- Holds a plain bush for a slow 50 mm shaft in the side wall of a welded machine chassis.
- Datum: the wall's inner face, on the shaft's axis. The wall is 12 mm thick and gets a hole to suit the boss.
- Bush: 60 mm outside with a press fit, 44 mm long, with a flange 76 mm in diameter and 3 mm thick. The flange is to end flush with the wall's inner face; at one of the four places it sits at the outer end instead.
- Grease: straight nipple with an M6 thread 5.5 mm long; it stands 10.5 mm proud.
- Room outside the wall: a round space of 110 mm diameter, reaching 65 mm from the datum. At one place a switch plate on the wall leaves only 102 mm, and a cam on the shaft's end turns 48 mm from the datum. At another a shelf's corner comes within 46.5 mm of the axis, 43° to one side of straight up. At a third the space is a pocket in a gear reducer, with a gap 36 mm wide at the top for a grease gun.
- Load: up to 27 kN radially, slow swinging motion.
- Two bosses in opposite walls carry one shaft and must end up in line after welding.
- Dusty workshop. 160 a year.

A 12 mm wall is too short to hold a 44 mm bush, so a turned ring is welded into it. I make it from thick tube in S355, which welds to the wall without trouble.

The length is the bush's 44 mm. The boss starts 3 mm outside the wall's inner face, and the bush's flange fills that step. It ends 3 + 44 = 47 mm from that face, 1 mm short of the cam. An outside diameter of 80 mm leaves a 10 mm wall round the 60 mm bore, enough for the nipple's thread. With the nipple on, the radius is 40 + 10.5 = 50.5 mm, inside the 55 mm available and the 51 mm at the switch plate. Turned toward the shelf's corner, the nipple would strike it by 50.5 - 46.5 = 4 mm, so that boss must be welded in with its nipple hole straight up. So must the one in the reducer's pocket, or no grease gun reaches its nipple. The grease hole is at mid-length, 13 mm outside the wall and clear of the weld. Under 27 kN the bush presses on the bore with 27,000 / (60 × 44) = 10 MPa.

Welding pulls the rings out of line. The bore is therefore left small when turned, and each opposite pair is bored in line afterward. Chamfers of 1 mm lead the bush in from either end.

The part in CadQuery (millimetres):

```python
"""Bearing boss. Its inner end lies on z = 0, 3 mm outside the wall's inner face, and +z points out of the chassis."""

import cadquery as cq

BOSS_D = 80
BOSS_L = 44
BUSH_D = 60
NIPPLE_AT = BOSS_L / 2

boss = (
    cq.Workplane("XY")
    .circle(BOSS_D / 2)
    .circle(BUSH_D / 2)
    .extrude(BOSS_L)
    .edges("%CIRCLE")
    .chamfer(1)
)

nipple_hole = (
    cq.Workplane("YZ", origin=(0, 0, NIPPLE_AT))
    .circle(3)
    .extrude(BOSS_D / 2)
)

result = boss.cut(nipple_hole)
```
